This is the inner half of a wheel hub on a robotic mower: it turns on a fixed 12 mm axle round a 40 W motor and its reducer, keeps hose water out and carries 230 N and 12 N m. Depths count inward from its joint with the hub's cover: the cover's spigot, 95.9 mm across with an O-ring round it, reaches 5 mm deep, a ring gear, 96 mm across, lies from 5 to 14 mm and must run true to the axle, the motor, 86 mm across, reaches to 37, its leads leave the axle between 33 and 45, a 28 × 8 mm bearing lies from 48 to 56 and a 28 × 7 mm lip seal from 57 to 64. Six M4 screws on a 114 mm circle come through rim and cover, the rim leaves a 127 mm bore, a fixed housing stands 69 mm deep, and 80,000 are needed a year.

Heat from the motor and a bearing seat that has to hold its size both speak for metal, and the bowl shape for die casting in A380.

The drum is 102 to 104 mm across outside with a wall of about 4.5 mm, which leaves over 3 mm round the turning motor. Its floor steps down to a pocket 55 mm wide, so the leads can bend out of the axle without touching. Behind the floor a neck, 35 to 37 mm across, holds bearing and seal, with a small lip between them, and twelve ribs tie it to the floor. It ends 65 mm deep, 4 mm short of the housing.

The ring gear's bore and the bearing's seat are turned in one chucking, so the gear runs true to the axle. The seal's seat follows in a second. The mouth of the gear's bore also centres the cover, and the cover's O-ring seals against it.

The bearing's outer ring turns with the hub while the load stays put, so in a plain 28.00 mm seat, where it has up to 0.009 mm of play, it would creep and wear the aluminium. The seat is therefore turned to N7, 27.972 to 27.993 mm, and the ring is pressed in, with 0.013 mm of interference in the middle of both tolerances. The flange is 126 mm across and 7 mm thick, which gives the M4 screws 1.75 diameters of thread. Paint protects the outside.

The model, in build123d:

```python
"""Hub shell, drawn along its axle: z counts outward from the mower's middle. The joint with the cover lies at z = 235, so a depth is 235 - z."""

import math
from build123d import *

LEAD = 0.5  # lead-in chamfers


def tan(degrees):
    return math.tan(math.radians(degrees))


def polar(r, degrees, about=(0, 0)):
    return (about[0] + r * math.cos(math.radians(degrees)), about[1] + r * math.sin(math.radians(degrees)))


def corners(points, r, inset):
    """The corners of an outline (x, y[, radius]) moved inward by inset: start, middle and end of each rounding, its centre and its angle."""
    if sum(a[0] * b[1] - b[0] * a[1] for a, b in zip(points, [*points[1:], points[0]])) < 0:
        points = points[::-1]
    out = []
    for k, p in enumerate(points):
        a, b, c = (Vector(q[0], q[1]) for q in (points[k - 1], p, points[(k + 1) % len(points)]))
        u, v = (b - a).normalized(), (c - b).normalized()
        n, m, turn = Vector(-u.Y, u.X), Vector(-v.Y, v.X), math.atan2(u.cross(v).Z, u.dot(v))
        radius, way, mitre = p[2] if len(p) > 2 else r, math.copysign(1, turn), (n + m) / (1 + n.dot(m))
        if radius:
            left = way * max(radius - way * inset, 0.4)
            centre = b + mitre * (inset + left)
            out.append((centre - n * left, centre - mitre.normalized() * left, centre - m * left, centre, math.degrees(turn)))
        else:
            out.append((b + mitre * inset,) * 3 + (None, 0))
    return out


def outline(points, r=0, inset=0, z=0):
    """A closed wire through the points, with rounded corners."""
    ring, up, edges = corners(points, r, inset), Vector(0, 0, z), []
    for here, there in zip(ring, [*ring[1:], ring[0]]):
        if here[4]:
            edges.append(Edge.make_three_point_arc(*(p + up for p in here[:3])))
        edges.append(Edge.make_line(here[2] + up, there[0] + up))
    return Wire(edges)


def prism(points, z0, z1, draft=0, r=0, inset=0):
    """An outline at z0, extruded to z1; it narrows by draft on the way."""
    if not draft:
        return Solid.extrude(Face(outline(points, r, inset, z0)), (0, 0, z1 - z0))
    far = inset + abs(z1 - z0) * tan(draft)
    low, high = ([[p + Vector(0, 0, z) for p in c[:3]] + list(c[3:]) for c in corners(points, r, d)] for d, z in ((inset, z0), (far, z1)))
    faces = [Face(outline(points, r, inset, z0)), Face(outline(points, r, far, z1))]
    for k, (a, b) in enumerate(zip(low, high)):
        if a[4] and (a[3] - b[3]).length < 1e-6:
            faces.append(Face.revolve(Edge.make_line(a[0], b[0]), abs(a[4]), Axis(a[3], (0, 0, a[4]))))
        elif a[4]:
            faces.append(Face.make_surface_from_curves(Edge.make_three_point_arc(*a[:3]), Edge.make_three_point_arc(*b[:3])))
        faces.append(Face(Wire.make_polygon([low[k - 1][2], a[0], b[0], high[k - 1][2]])))
    return Solid(Shell(faces))


def turned(points, at=(0, 0), angle=360):
    """An outline in radius and z (r, z[, corner radius]), revolved about the upright axis through at."""
    return Solid.revolve(Plane.XZ * Face(outline(points)), angle, Axis.Z).translate((*at, 0))


def post(at, d, z0, z1, draft=0):
    """An upright round post or hole, d across at z0; it narrows by draft toward z1."""
    return rod((*at[:2], z0), (0, 0, z1 - z0), d, abs(z1 - z0), draft)


def rod(start, way, d, length, draft=0):
    plane = Plane(start, z_dir=way)
    return Solid.make_cone(d / 2, d / 2 - length * tan(draft), length, plane) if draft else Solid.make_cylinder(d / 2, length, plane)


def rib(a, b, root, tip, thick=2, draft=0.6):
    """A straight rib from a to b that stands on z = root."""
    n = (Vector(*b) - Vector(*a)).normalized().cross(Vector(0, 0, thick / 2))
    return prism([(p[0] + s * n.X, p[1] + s * n.Y) for p, s in ((a, 1), (b, 1), (b, -1), (a, -1))], root, tip, draft)


def round_about(solid, count, start=0, at=(0, 0)):
    return [solid.rotate(Axis((*at, 0), (0, 0, 1)), start + 360 * k / count) for k in range(count)]


def common(first, *others):
    for other in others:
        first = first & other
        first = first[0] if isinstance(first, list) and len(first) == 1 else first
    return Compound(list(first)) if isinstance(first, list) else first


def cut(*solids):
    """Takes the solids away from the piece that is being built."""
    add(list(solids), mode=Mode.SUBTRACT)


AXLE_COLLAR = (187, 235)
BEARING_SEAT_R = 13.991  # the middle of N7 for the 28 mm bearing: 27.972 to 27.993 across
SEAL_Z = 171
GEAR_Z = (221, 230)
DRUM_R = 48
HUB_FACE_Z = 235
HUB_FLANGE_R = 63
HUB_BOLTS = [polar(57, a) for a in range(0, 360, 60)]


def hub_shell_section(stock):
    top, b = HUB_FACE_Z, AXLE_COLLAR[0]
    outside = [(17.6, SEAL_Z - 1), (18.4, 184), (30, 184, 1), (31, 193), (51, 193, 3), (52, top - 7), (HUB_FLANGE_R - 0.2, top - 7), (HUB_FLANGE_R, top + stock)]
    bore = [(DRUM_R + LEAD, top), (DRUM_R, top - LEAD), (DRUM_R, GEAR_Z[0]), (47.2, GEAR_Z[0]), (46.4, 196.5), (27.8, 196.5), (27.2, b + LEAD), (14 + LEAD, b + LEAD), (BEARING_SEAT_R, b), (BEARING_SEAT_R, b - 8), (12.5, b - 8), (12.5, b - 9),
            (14, b - 9), (14, SEAL_Z - 1 + LEAD), (14 + LEAD, SEAL_Z - 1)]
    cast = [(DRUM_R - 0.3, top + stock), (47.3, GEAR_Z[0] + 0.4), (47.2, GEAR_Z[0] + 0.4), *bore[4:7], (13.7, b + LEAD), (13.25, b - 7.6), (12.1, b - 7.6), (12.1, b - 9.4), (13.25, b - 9.4), (13.7, SEAL_Z - 1)]
    return outside + (cast if stock else bore)


stock = 0

with BuildPart() as shell:
    add(turned(hub_shell_section(stock)))
    add(round_about(common(rib((17, 0), (30, 0), 185, 172, 2.8, 2), post((0, 0), 60, 185, 171, 35)), 12))
    if not stock:
        cut(*(post(p, 4, HUB_FACE_Z - 8, HUB_FACE_Z + 1) for p in HUB_BOLTS))

result = shell.part
```
